- Holds a touchscreen and an upward-looking camera in a robot's head; 2,000 a year.
- Datum: the middle of the top face of an aluminium crossbar, 50 mm deep and 10 mm thick.
- The screen's back is centred 20 mm forward and 54 mm up, and leans back 8.5 degrees. It has four M3 threads, 75 x 40 mm apart. Two sockets stand out of its back, 20 mm to each side of the centre, and need room for their plugs.
- The camera's underside is centred 16 mm behind the datum and 96 mm up, and must be level. It has two M3 threads, 30 mm apart across the robot.
- A circuit board on the crossbar starts 83 mm to the left.
- Guests press the screen with up to 50 N, at worst near its upper edge, 43 mm above its centre.
- Dry, indoors.

One folded sheet can give all three faces: a foot on the crossbar, a leaning web behind the screen and a level shelf for the camera. Laser cutting and two bends need no tool at this volume. The bends are 98.5 and 81.5 degrees, so the screen leans while the shelf stays level.

I take 2 mm steel and a web 108 mm wide, which stays clear of the circuit board. A push of 50 N at the screen's upper edge acts about 97 mm above the foot: 4.9 N·m on 108 x 2² / 6 = 72 mm³, or 67 MPa at the bend. Mild sheet steel carries that.

A 62 x 30 mm window in the web lets both plugs through. It leaves 46 mm of sheet, where 50 N on a lever of 58 mm makes 95 MPa, the highest stress; the steel carries that too. Above the screen's screws the web narrows to 44 mm, enough for the light camera. Two M4 screws hold the foot, spaced 90 mm apart against twisting. The bracket is zinc-plated.

The model, in build123d:

```python
"""Screen bracket.

The constants are in the robot's frame: y forward, z up from the floor, with the datum at y 10, z 1130.
The solid's own origin is behind the middle of the screen, level with the web's rear face: x to the robot's left, y up the web, z toward the screen.
"""

import math
from build123d import *

LEAN = 8.5  # degrees; the two uprights that carry the crossbar lean back so far, and the screen with them
TILT, COS_LEAN = math.tan(math.radians(LEAN)), math.cos(math.radians(LEAN))
MAST_Y = 182
MAST_D = 82
X = Vector(1, 0, 0)
Z = Vector(0, 0, 1)
UP_MAST = Vector(0, -TILT, 1).normalized()
SIDES = (-1, 1)


def mast_y(z):
    """The y of the uprights' axes at height z."""
    return MAST_Y - TILT * z


def both(*points):
    """The points and their mirror images on the left."""
    return [(side * x, *rest) for side in SIDES for x, *rest in points]


def square(x, y, dx, dy):
    """Four points, dx by dy, round x, y."""
    return [(x + i * dx / 2, y + j * dy / 2) for i in SIDES for j in SIDES]


BAR_T = 10
BAR_Z = 1120
SCREEN_Z = 1180
SCREEN_BACK = 24.6
SCREEN_BOLTS = (75, 40)
BRACKET_T, SCREEN_FEET = 2, both((45, 14))
EYE_Y = -5.7
EYE_Z = 1226
EYE_BOLTS = 30


def across_mast(z):
    """The plane square to the uprights that meets their axes at height z."""
    return Plane((0, mast_y(z), z), x_dir=X, z_dir=UP_MAST)


HEAD_PARTING = Plane((0, MAST_Y, 0), x_dir=-X, z_dir=UP_MAST.cross(X))
FACE = Plane(across_mast(SCREEN_Z).from_local_coords((0, MAST_D / 2, 0)), x_dir=-X, z_dir=HEAD_PARTING.z_dir)
K_FACTOR = 0.38


def allowance(t, angle=90):
    return math.radians(abs(angle)) * t * (1 + K_FACTOR)


def deduction(t, angle=90):
    """By how much the flat is shorter than the two outside lengths."""
    return 4 * t * math.tan(math.radians(abs(angle)) / 2) - allowance(t, angle)


def flat_base(t, bends):
    """A point on the face that stays flat."""
    if not bends:
        return Vector()
    a, b, angle = Vector(bends[-1][0]), Vector(bends[-1][1]), bends[-1][2]
    return (a + b) / 2 - (b - a).normalized().cross(Z) * (allowance(t, angle) / 2 + 1)


def folded(t, flat, bends=(), drilled=()):
    """The flat, drilled and bent. The face to the left of the last bend stays flat."""
    face = flat.face()
    for x, y, d, _ in drilled:
        face = (face - Face(Wire.make_circle(d / 2, Plane((x, y, 0))))).face()
    zones = []
    for a, b, angle in bends:
        a, b = Vector(a), Vector(b)
        half = (b - a).normalized().cross(Z) * allowance(t, angle) / 2
        axis = Axis(a - half + Z * (2 * t if angle > 0 else -t), (a - b) * angle)
        zones.append((a, b, half, axis, abs(angle), Face(Wire.make_polygon([a - half, a + half, b + half, b - half]))))
    panels = face.cut(*(zone[-1] for zone in zones)).faces() if zones else [face]

    def leaf(point):
        panel = min(panels, key=lambda p: p.distance_to(point))
        solids = [Solid.extrude(panel, Z * t)]
        for a, b, half, axis, angle, _ in zones:
            if panel.distance_to((a + b) / 2 - half) < 1e-3:
                solids.append(Solid.revolve(Face(Wire.make_polygon([a - half, b - half, b - half + Z * t, a - half + Z * t])), angle, axis))
                solids += [s.translate(half * -2).rotate(axis, angle) for s in leaf((a + b) / 2 + half)]
        return solids

    with BuildPart() as part:
        add(leaf(flat_base(t, bends)))
    return part.part


def outline(*corners):
    """A face through corners x, y; a third number rounds that corner."""
    face = Face(Wire.make_polygon([c[:2] for c in corners]))
    for x, y, *radius in corners:
        if radius:
            face = face.fillet_2d(radius[0], [face.vertices().sort_by_distance((x, y))[0]])
    return face


def symmetric(*corners):
    """An outline from its right half, from the lowest y up."""
    return outline(*corners, *((-x, *rest) for x, *rest in corners[::-1]))


def holes(points, d):
    add([Face(Wire.make_circle(d / 2, Plane((x, y, 0)))) for x, y in points], mode=Mode.SUBTRACT)


SCREEN_SEAT = FACE.offset(SCREEN_BACK - MAST_D / 2)


def sheet_screen_bracket():
    """A web behind the screen, a foot on the crossbar and a level shelf for the label camera."""
    low, high = ((z - SCREEN_SEAT.origin.Z) / COS_LEAN for z in (BAR_Z + BAR_T, EYE_Z))
    under, over = deduction(BRACKET_T, 90 + LEAN), deduction(BRACKET_T, 90 - LEAN)
    foot = lambda y: low + under - (SCREEN_SEAT.from_local_coords((0, low)).Y - y)
    shelf = lambda y: high - over + SCREEN_SEAT.from_local_coords((0, high)).Y - y
    with BuildSketch() as flat:
        add(symmetric((54, foot(6), 4), (54, 30, 6), (22, 30, 3), (22, shelf(EYE_Y - 18), 4)))
        RectangleRounded(62, 30, 4, mode=Mode.SUBTRACT)
        holes(square(0, 0, *SCREEN_BOLTS) + both((EYE_BOLTS / 2, shelf(EYE_Y))), 3.4)
        holes([(x, foot(y)) for x, y in SCREEN_FEET], 4.5)
    return BRACKET_T, flat.sketch, [((-54, low + under / 2), (54, low + under / 2), -90 - LEAN), ((22, high - over / 2), (-22, high - over / 2), LEAN - 90)], []


result = folded(*sheet_screen_bracket())
```
